- Joins two walls of a box-shaped spacecraft at right angles along an inside edge.
- Datum: the line where the walls' inner faces meet, and its middle.
- Each wall has four M5 x 25 screws, 24 mm from that line, at ±160 and ±470 mm. They come from outside, with 19 mm of wall under the head.
- The last walls close the box, so nobody can hold anything inside.
- Room: 1,220 mm along the edge between neighbouring members; 45 mm out along each wall, where inner webs are notched.
- Load: the heaviest wall weighs about 80 kg with its equipment. At 10 g, 16 such screws share 7.8 kN.
- Quantity: 12 a year, on all twelve edges.

Each screw carries 7.8 / 16 = 0.5 kN, which is little for M5. Access decides the shape: with the box closed, no nut can be held, so the angle itself must be tapped.

A drawn 6061 angle of 40 x 40 x 6 mm does this as it comes. The screw has 25 - 19 = 6 mm left for the thread, exactly the leg's thickness, so its end doesn't stand out inside. The 24 mm line leaves 16 mm to the leg's edge.

I saw it to 1,200 mm, which leaves 10 mm at each end of the tightest edge, and drill and tap both legs at the same four stations. The pattern is symmetrical about the middle, so a piece fits either way round and one part serves all twelve edges.

The model, in FreeCAD:

```python
"""Frame angle."""

import FreeCAD as App
import Part
from FreeCAD import Vector

ANGLE_LEG, ANGLE_WALL, ANGLE_LENGTH, ANGLE_GAUGE = 40, 6, 1200, 24  # corner posts and edge rails
ANGLE_HOLES = (-470, -160, 160, 470)


def holes(places, diameter, depth):
    """Holes sunk from each place, against the way it looks."""
    return [Part.makeCylinder(diameter / 2, depth, point, -normal) for point, normal in places]


def angle_holes():
    return [place for z in ANGLE_HOLES for place in ((Vector(ANGLE_GAUGE, 0, z), Vector(0, -1, 0)), (Vector(0, ANGLE_GAUGE, z), Vector(-1, 0, 0)))]


bottom = -ANGLE_LENGTH / 2
profile = Part.makePolygon([
    Vector(0, 0, bottom),
    Vector(ANGLE_LEG, 0, bottom),
    Vector(ANGLE_LEG, ANGLE_WALL, bottom),
    Vector(ANGLE_WALL, ANGLE_WALL, bottom),
    Vector(ANGLE_WALL, ANGLE_LEG, bottom),
    Vector(0, ANGLE_LEG, bottom),
    Vector(0, 0, bottom),
])
angle = Part.Face(profile).extrude(Vector(0, 0, ANGLE_LENGTH))
angle = angle.cut(holes(angle_holes(), 5, ANGLE_WALL))

result = angle
Part.show(result)
```
